Give the elbow drive of a robot arm a second support, on the end away from its output. Take the elbow axis as datum, and measure outward along it from the arm's middle.

The drive's rear cover ends at 32.5 mm. A 10 mm trunnion on it carries a 6800 bearing (19 x 5 mm) from 33.5 to 38.5 mm.

The support hangs from the end of a bridge, whose end face is also at 33.5 mm. That face spans 34 to 43 mm above the axis. It reaches 11 mm to one side of the axis and 21 mm to the other, and these sides swap between left and right arm. It has two M3 threads 38.5 mm above the axis, 6.5 mm either side, and a 3 mm dowel between them that stands out 4 mm.

The drive's own output bearing takes most tilting. Allow 125 N across the axis here. One part should fit both arms, 400 a year.

Because the bridge's long side swaps between the arms, the ear uses only the 11 mm that both have on each side of the axis. It is symmetrical, so one part fits left and right.

It is a flat plate of 7075, 7 mm thick: 5 mm for the bearing and a 2 mm lip that holds its outer ring. A 26 mm radius surrounds the bearing, and straight flanks run up to the 22 mm wide top. The seat is 18.99 mm for a light press. The inner face is flat, since the drive's cover already leaves 1 mm.

At 125 N the screws see 125 x 38.5 = 4.8 N m. Over their 13 mm spacing that is 370 N each. Friction carries it: class 12.9 screws clamp with 3 kN each, and 0.15 of that is 450 N. The dowel sets only the ear's top. About it, the screws' 0.2 mm play would let the bearing swing 1.2 mm, so the bearing goes onto its trunnion before they are tightened. The M3 heads sit in counterbores 3 mm deep, flush with the outside, where a forearm might brush past something.

Outline and bearing seat are milled from the same side.

CAD program (CadQuery, mm):

```python
"""Elbow ear. The elbow axis is X, from the arm's middle; outward is -X, and the bridge lies toward +Z."""

import math
import cadquery as cq

CLEARANCE = {2: 2.4, 2.5: 2.9, 3: 3.4, 4: 4.5, 5: 5.5, 6: 6.6, 8: 9}
CAP_HEAD = {2: 3.8, 2.5: 4.5, 3: 5.5, 4: 7, 5: 8.5, 6: 10, 8: 13}  # ISO 4762
DRILL_POINT = math.tan(math.radians(20))  # 140 degree carbide drills
BEARINGS = {"6800": (10, 12.9, 19, 5), "6902": (15, 19.2, 28, 7), "686": (6, 8.2, 13, 5)}  # bore, inner ring, outside, width
LEAD_IN = 0.4
BEARING_PRESS = 0.01
PINS, PIN_FIT = {3: 8, 4: 10}, 0.02  # ISO 2338: length by diameter; one hole is reamed so much under size, the other so much over

ELBOW_FACE = 33.5
DISC_THICK = 7
FORK_TOP = 43
FORK_BASE = 9
FORK_FRONT = -11
ELBOW_R = 29

# A circle about the elbow axis with tangents to the two top corners
r = ELBOW_R - 3
angle = math.atan2(FORK_TOP, -FORK_FRONT) - math.acos(r / math.hypot(FORK_FRONT, FORK_TOP))
y, z = r * math.cos(angle), r * math.sin(angle)
part = (
    cq.Workplane("YZ", origin=(-ELBOW_FACE - DISC_THICK, 0, 0))
    .moveTo(y, z)
    .lineTo(-FORK_FRONT, FORK_TOP)
    .lineTo(FORK_FRONT, FORK_TOP)
    .lineTo(-y, z)
    .threePointArc((0, -r), (y, z))
    .close()
    .extrude(DISC_THICK)
    .faces("<X")
    .edges()
    .chamfer(1)
)

# The K7 seat of the idler bearing, with a lip for its outer ring and a lead-in
_, _, outside, width = BEARINGS["6800"]
part = (
    part.faces(">X")
    .workplane(origin=(0, 0, 0))
    .cboreHole(outside - 2.2, outside - BEARING_PRESS, width)
    .faces(">X")
    .edges(cq.selectors.RadiusNthSelector(0))
    .chamfer(LEAD_IN)
)

# Clearance holes, with counterbores for the heads
bolt_z = FORK_TOP - FORK_BASE / 2
part = (
    part.faces("<X")
    .workplane(origin=(0, 0, bolt_z))
    .pushPoints([(-6.5, 0), (6.5, 0)])
    .cboreHole(CLEARANCE[3], CAP_HEAD[3] + 0.5, 3)
)

# Blind hole for the dowel, which slips into this piece
pin_r, depth = (3 + PIN_FIT) / 2, PINS[3] / 2 + 1
dowel = (
    cq.Workplane("XY", origin=(-ELBOW_FACE, 0, bolt_z))
    .polyline([(0, 0), (0, pin_r), (-depth, pin_r), (-depth - pin_r * DRILL_POINT, 0)])
    .close()
    .revolve(360, (0, 0), (1, 0))
)

result = part.cut(dowel)
```
